A folding platform lowers a full litter bin from a road sweeper to the street. An arm on each side joins it to a lifting column. The arm must hold the platform level when open, and upright when folded, with no latch.

Take the pivot as datum, with the platform open: x outward along it, z up.
- Pivot: the plain shank of an M16 bolt. The platform is turned by hand, without grease.
- A fixed 20 mm round bar runs 36 below the pivot, whichever way the platform stands.
- The platform's side wall takes M8 screws from inside at x 55, 140 and 225, z 19.
- Between that wall and the column are 12 mm, of which a polyamide washer takes 2. A second one lies under the bolt's head, and the bolt pinches the arm between the two.

The worst load, with the bin rolling on, is 260 N m on one arm. Rain and road dirt. 100 a year.

The fixed bar can serve as both stops, so the arm is one flat profile with two contact faces. Laser cutting gives both at no extra cost.

Open, a heel below the pivot rests on the bar. The force there is 260 N m / 36 mm = 7.2 kN. A hollow of the bar's own radius spreads it over 17 × 10 mm, about 42 MPa. Folded, a finger behind the pivot comes down on the same bar. It only keeps the platform from going past upright: the weight then lies about 10 mm outside the pivot, and would tip it open. The friction of the two washers holds it, so the pivot's lock nut is tightened until the platform stays where it is put.

The plate is S355, 10 mm thick, which fills the space beside the washer. The M8 holes are tapped straight into it, so no nuts are needed. The pivot hole is cut small and reamed to 18 H7, for a pressed-in, dry-running bush on the 16 mm shank.

The hub leaves 13 mm of steel round that hole, which bears 7.2 kN at a nominal 28 MPa. From the heel the arm tapers to 26 mm at its tip. At the first screw it is 78 deep and, less the screw's hole, bends at about 33 MPa.

The part in build123d (millimetres):

```python
"""Platform arm."""

from functools import cache
from build123d import *

CUT = Mode.SUBTRACT
STOP_BAR_D = 20
STOP_BAR_DROP = 36
TABLE_BUSH = (16.05, 18)
TABLE_SCREWS = [(x, 19) for x in (55, 140, 225)]
TABLE_ARM_T = 10
TABLE_HUB = 22
TABLE_DEPTH = 50
SIDE = Plane.XZ


def outline(points, radius=0):
    """A polygon; a third number rounds that corner, radius all the others."""
    with BuildSketch() as sketch:
        Polygon(*[p[:2] for p in points], align=None)
        for point in points:
            if size := (point[2] if len(point) > 2 else radius):
                fillet(sketch.vertices().sort_by_distance((*point[:2], 0))[0], size)
    return sketch.sketch


def flat(profile, t, plane=Plane.XY, bored=()):
    """A cut plate, t thick about its plane, with holes as (diameter, points)."""
    with BuildPart() as part:
        with BuildSketch(plane):
            add(profile)
            for d, points in bored:
                with Locations(*points):
                    Circle(d / 2, mode=CUT)
        extrude(amount=t / 2, both=True)
    return part.part


@cache
def make_platform_arm():
    """Drawn open: the hollow of its heel lies round the stop bar. Folded, its finger bears on it."""
    bar, hub, reach = STOP_BAR_D / 2, TABLE_HUB, STOP_BAR_DROP + 4
    end, row_z = TABLE_SCREWS[-1][0] + 15, TABLE_SCREWS[-1][1]
    points = [(-reach, hub, 5), (-reach, bar), (-hub, bar), (-hub, -hub, hub - 1), (bar / 2, -hub), (bar / 2, -TABLE_DEPTH), (40, -TABLE_DEPTH, 30),
              (end, row_z - 13, 6), (end, row_z + 13, 6), (30, row_z + 13, 20), (10, hub, 20)]
    return flat(outline(points), TABLE_ARM_T, SIDE, [(TABLE_BUSH[1], [(0, 0)]), (STOP_BAR_D, [(0, -STOP_BAR_DROP)]), (8, TABLE_SCREWS)])


result = make_platform_arm()
```
